Around the chimney of a wind-proof lantern sits an air chamber that takes in fresh air from below and passes it to two side tubes. Heights are from the lantern's floor. A 50 mm flue slides up and down through the top. Around it, a spring of 54 mm outer diameter pushes up against the chamber's inside at 218.25 mm with up to 12 N. A soldered sleeve hangs inside: its lip is 63.8 mm across and ends at 217 mm, and its body is 55.9 mm across and reaches down to 180.6 mm. The tubes, 17.2 mm high and 16.6 deep with 196 mm² bores, meet the sides left and right at 199.3 mm. Each has two 4 mm tabs, 8.3 mm in front of and behind its centre, to fold over inside. Pulling the chimney up can load the sleeve with 40 N. Expect rain and about 90 °C. 500,000 a year.

A round chamber, open below, suits a drawn cup: 0.35 mm DC01 steel, two draws, then pierced, tinned and painted.

The top has a 50.6 mm hole, so the flue slides with 0.3 mm a side, and the flat round it seats the spring. The upper wall is 64.6 mm across outside, which leaves 0.05 mm a side for solder round the sleeve's lip. Over that lap the 40 N pull gives only about 0.1 MPa.

Lower down the wall steps out to 69.4 mm, giving air a 6.4 mm ring round the sleeve. The skirt flares to 78 mm and its rim turns in 2 mm, which leaves no raw edge to the hand. The inlet there is π(37² - 27.95²) = 1,850 mm², well above the 392 mm² of both tubes.

The side ports are eight-sided: 14.4 mm high for the air, and narrowing to 4.4 mm in front and behind, where the tabs pass through. Twenty-four 2.5 mm holes ring the top.

The model, in FreeCAD:

```python
"""Hood."""

import math
import FreeCAD as App
import Part
from FreeCAD import Vector

T = 0.35  # sheet
PLAY = 0.1
TUBE_H = 8.3  # half depth
HOOD_PORT_Z = 199.3
END_TAB_W = 4
PORT_HALF = [(7.2, -3.2, 1.5), (END_TAB_W / 2 + 2 * PLAY, -TUBE_H - PLAY, 0.3)]
PORT = [(i * u, j * v, r) for i, j in ((1, 1), (-1, 1), (-1, -1), (1, -1)) for u, v, r in PORT_HALF[::i * j]]  # the hood's port: height, across
HOOD_TOP = 218.6
HOOD_R = 34.7
SKIRT_R = 39
SKIRT_Z = 180.5
FLUE_R = 25
HOOD = [(0, HOOD_TOP), (32.3, HOOD_TOP, 2), (32.3, 204.5, 3), (HOOD_R, 201, 3), (HOOD_R, 186.5, 4), (SKIRT_R, 182.5, 1.2), (SKIRT_R, SKIRT_Z)]
GUIDE_D = 2 * FLUE_R + 0.6
VENTS, VENT_R, VENT_D = 24, 28.7, 2.5
TUCK = 2


def beside(profile, by):
    """The profile that runs parallel to this one, `by` to its right."""
    ways = [(Vector(*b[:2]) - Vector(*a[:2])).normalize() for a, b in zip(profile, profile[1:])]
    result = []
    for (u, v, *radius), a, b in zip(profile, [ways[0], *ways], [*ways, ways[-1]]):
        shift = (a + b).cross(Vector(0, 0, 1)) * (by / (1 + a.dot(b)))
        result.append((u + shift.x, v + shift.y, *(r + by * math.copysign(1, a.cross(b).z) for r in radius)))
    return result


def outline(points):
    """A polygon with its corners rounded."""
    corners = []  # start, middle and end of each arc, or a lone sharp point
    for before, (u, v, *radius), after in zip(points[-1:] + points[:-1], points, points[1:] + points[:1]):
        corner = Vector(u, v, 0)
        if radius:
            r = radius[0]
            a = (Vector(*before[:2]) - corner).normalize()
            b = (Vector(*after[:2]) - corner).normalize()
            half = a.getAngle(b) / 2
            reach = r / math.tan(half)
            middle = corner + (a + b).normalize() * (r / math.sin(half) - r)
            corners.append([corner + a * reach, middle, corner + b * reach])
        else:
            corners.append([corner])
    edges = []
    for corner, after in zip(corners, corners[1:] + corners[:1]):
        if len(corner) == 3:
            edges.append(Part.Arc(*corner).toShape())
        edges.append(Part.LineSegment(corner[-1], after[0]).toShape())
    return Part.Face(Part.Wire(edges))


def wall(profile, thickness=T):
    """The section of a sheet that follows a profile."""
    return outline(profile + beside(profile, thickness)[::-1])


def shell(profile, thickness=T):
    """A round pressing."""
    section = wall(profile, thickness).rotated(Vector(0, 0, 0), Vector(1, 0, 0), 90)
    return section.revolve(Vector(0, 0, 0), Vector(0, 0, 1), 360)


def hood_profile(curled=True):
    return HOOD[:-1] + ([(SKIRT_R, SKIRT_Z, 0.8), (SKIRT_R - TUCK, SKIRT_Z)] if curled else [(SKIRT_R, SKIRT_Z - TUCK + 0.6)])


curled = True

port = (
    outline(PORT)
    .rotated(Vector(0, 0, 0), Vector(0, 1, 0), -90)
    .translated(Vector(-2 * HOOD_R, 0, HOOD_PORT_Z))
    .extrude(Vector(4 * HOOD_R, 0, 0))
)

guide = Part.makeCylinder(GUIDE_D / 2, 1, Vector(0, 0, HOOD_TOP - 1))
vents = []
for i in range(VENTS):
    angle = 2 * math.pi * i / VENTS
    vents.append(Part.makeCylinder(VENT_D / 2, 1, Vector(VENT_R * math.cos(angle), VENT_R * math.sin(angle), HOOD_TOP - 1)))

hood = shell(hood_profile(curled)).cut([guide, *vents]).cut(port)

result = hood
Part.show(result)
```
